A lift's carriage hangs on a roller chain that runs behind a sheet cover, and this piece joins the two through a slot in that cover. From the carriage's rear face, the 1.5 mm cover lies at 35.5 to 37 mm, with a slot 9 mm wide centred on the chain; the chain link's two tabs seat at 46.45 mm, with four M4 screws 25.4 mm across and 9.5 mm along the travel, and the chain's own line is at 54.45 mm. The carriage, 11.5 mm thick, offers two holes for M6 screws 18 mm apart along the travel; their middle lies 1.55 mm below that of the link's four screws. The piece runs up and down 549 mm, a stalled drive pulls 1800 N, and 40 are built yearly.

Both ends need width for screws, but the middle must pass a 9 mm slot. So I take a piece of 36 mm square steel bar, 46.45 mm long, and mill a neck into it, 6 mm wide and 12 mm long. That leaves 1.5 mm each side in the slot.

The neck keeps the full 36 mm along the pull. At its far end the lever to the chain is 27.5 mm: 1800 N × 27.5 mm / 1296 mm³ = 38 MPa, so S235 is enough.

At the carriage the moment is 98 N m, and the more distant M6 screw takes about 3.3 kN. The two threads are 16 mm deep and end before the neck. The outer end is a flange 7.45 mm thick, with the M4 threads right through on both sides of the neck. It is sawn, milled, tapped and blackened.

The part in CadQuery (millimetres):

```python
"""Chain anchor. Reaches from the carriage through the cover's slot; the attachment link's tabs are screwed to its end.

z points up along the travel, and y to the rear. The carriage's rear face lies at y = -87, and the chain's middle at x = 107.5.
"""

import math
import cadquery as cq

PITCH = {3: 0.5, 4: 0.7, 5: 0.8, 6: 1, 8: 1.25, 10: 1.5, 12: 1.75, 24: 3}  # ISO 261 coarse

COLUMN = 100
FACE = COLUMN / 2
SHAFT_Z = 83
CHAIN_PITCH = 12.7
TEETH = 16
CHAIN_X = 107.5
SPROCKET_R = CHAIN_PITCH / 2 / math.sin(math.pi / TEETH)
SEAT_T = 7
RAIL_Y = -FACE - SEAT_T
BLOCK_H = 30
YOKE_Z = 182
CARRIAGE_BACK = RAIL_Y - BLOCK_H
LINK_Z = SHAFT_Z + 6.5 * CHAIN_PITCH  # attachment link WK-2, which closes the chain in its front strand
LINK_TAB_Y = -8
LINK_HOLES = (25.4, 9.5)
ANCHOR_W, ANCHOR_Z, ANCHOR_BACK = 36, (YOKE_Z - 36, YOKE_Z), LINK_TAB_Y - SPROCKET_R
ANCHOR_SCREWS = [(0, z) for z in (155, 173)]

ANCHOR_THREAD, NECK_W, NECK_Y = (6, 16), 6, (-60, -48)

part = (
    cq.Workplane("XY", origin=(CHAIN_X, 0, ANCHOR_Z[0]))
    .polyline([
        (0, CARRIAGE_BACK),
        (ANCHOR_W / 2, CARRIAGE_BACK),
        (ANCHOR_W / 2, NECK_Y[0]),
        (NECK_W / 2, NECK_Y[0]),
        (NECK_W / 2, NECK_Y[1]),
        (ANCHOR_W / 2, NECK_Y[1]),
        (ANCHOR_W / 2, ANCHOR_BACK),
        (0, ANCHOR_BACK),
    ])
    .mirrorY()
    .extrude(ANCHOR_Z[1] - ANCHOR_Z[0])
)

# Blind threads, drilled three pitches deeper.
d, depth = ANCHOR_THREAD
front = cq.Workplane("XZ", origin=(CHAIN_X, CARRIAGE_BACK, 0)).pushPoints(ANCHOR_SCREWS)
part = part.cut(front.circle(d / 2).extrude(-depth))
part = part.cut(front.circle((d - PITCH[d]) / 2).extrude(-(depth + 3 * PITCH[d])))

link_screws = (
    cq.Workplane("XZ", origin=(CHAIN_X, ANCHOR_BACK, LINK_Z))
    .rarray(*LINK_HOLES, 2, 2)
    .circle(4 / 2)
    .extrude(ANCHOR_BACK - NECK_Y[1])
)

result = part.cut(link_screws)
```
